- Two of these, one on each side of a ring magnet, carry its flux to a turning shaft. Magnetic fluid held between piece and shaft seals vacuum from air at 1 bar.
- 600 a year.
- Datum: the face on the magnet, and the axis. The magnet is 36.8 × 25 × 6.
- Shaft: magnetic steel, 23 across, up to 62 degrees a second. On the vacuum side it steps up to 32.5 across, at 16.5 from the datum.
- Housing bore: 37, not magnetic; the joint to it must also be tight.
- On that side, at 16 from the datum, a spacer ring, 33.5 bore and 42 outside, takes the air's thrust of 67 N.
- Bearings and fits may use no more than half of the fluid gap.

Fluid stays where the field is strongest, so the bore is cut into nine narrow teeth, 0.7 wide with grooves 0.9 wide and 1 deep. The two pieces together give 18 rings, each holding about 1/18 bar.

The steel must be magnetic and resist rust: 430, turned and then ground. The bore is 23.24, a gap of 0.12 to the shaft. Bore and outside are ground in one holding, true to each other within 0.01. The outside is 36.97, so the piece slides into its bore with little sideways play.

An O-ring groove 2 wide, with its floor at 34.5, seals the outside. It squeezes a 1.5 cord by about 0.25.

The teeth end at 13.5. Beyond them only a rim from 33 to 37 runs on to 16 and passes the thrust to the spacer. A full face there would lie 0.5 from the shaft's step and leak flux into it; the relief makes that 3, except at the thin rim.

CAD program (CadQuery, mm):

```python
"""Inner pole piece."""

import cadquery as cq

LEAD = 0.5                              # lead-in chamfers
SEAL_GAP = 0.12
POLE_PLAY = 0.03
TOOTH_PITCH, TOOTH_GROOVE, TOOTH_DEPTH, POLE_GROOVES = 1.6, 0.9, 1, 8      # 18 stages a seal, which hold over 2 bar
INNER_POLE = dict(d=37, land=23, length=16, rim=33, ring=(34.5, 1.5), groove=2)
TOOTHED_L = (POLE_GROOVES + 1) * TOOTH_PITCH - TOOTH_GROOVE


def turned(*corners):
    """A body of revolution about z. Each corner is a diameter and a height."""
    section = cq.Workplane("XZ").polyline([(d / 2, z) for d, z in corners]).close()
    return section.revolve(360, (0, 0, 0), (0, 1, 0))


def ring(bore, d, z0, z1):
    return cq.Workplane("XY").workplane(offset=z0).circle(d / 2).circle(bore / 2).extrude(z1 - z0)


def ring_seat(pole):
    """Middle of a pole piece's O-ring groove, over the face that lies on the magnet."""
    return pole["length"] / 3


pole = INNER_POLE

bore, d, tooth = pole["land"] + 2 * SEAL_GAP, pole["d"] - POLE_PLAY, TOOTH_PITCH - TOOTH_GROOVE
top, toothed = pole["length"], TOOTHED_L
piece = turned((bore, 0), (d, 0), (d, top), (pole["rim"], top), (pole["rim"], toothed), (bore, toothed))
piece = piece.edges(cq.selectors.RadiusNthSelector(-1)).chamfer(LEAD)
piece = piece.cut(ring(pole["ring"][0], d + 1, ring_seat(pole) - pole["groove"] / 2, ring_seat(pole) + pole["groove"] / 2))
for k in range(POLE_GROOVES):
    piece = piece.cut(ring(bore - 1, bore + 2 * TOOTH_DEPTH, k * TOOTH_PITCH + tooth, (k + 1) * TOOTH_PITCH))

result = piece
```
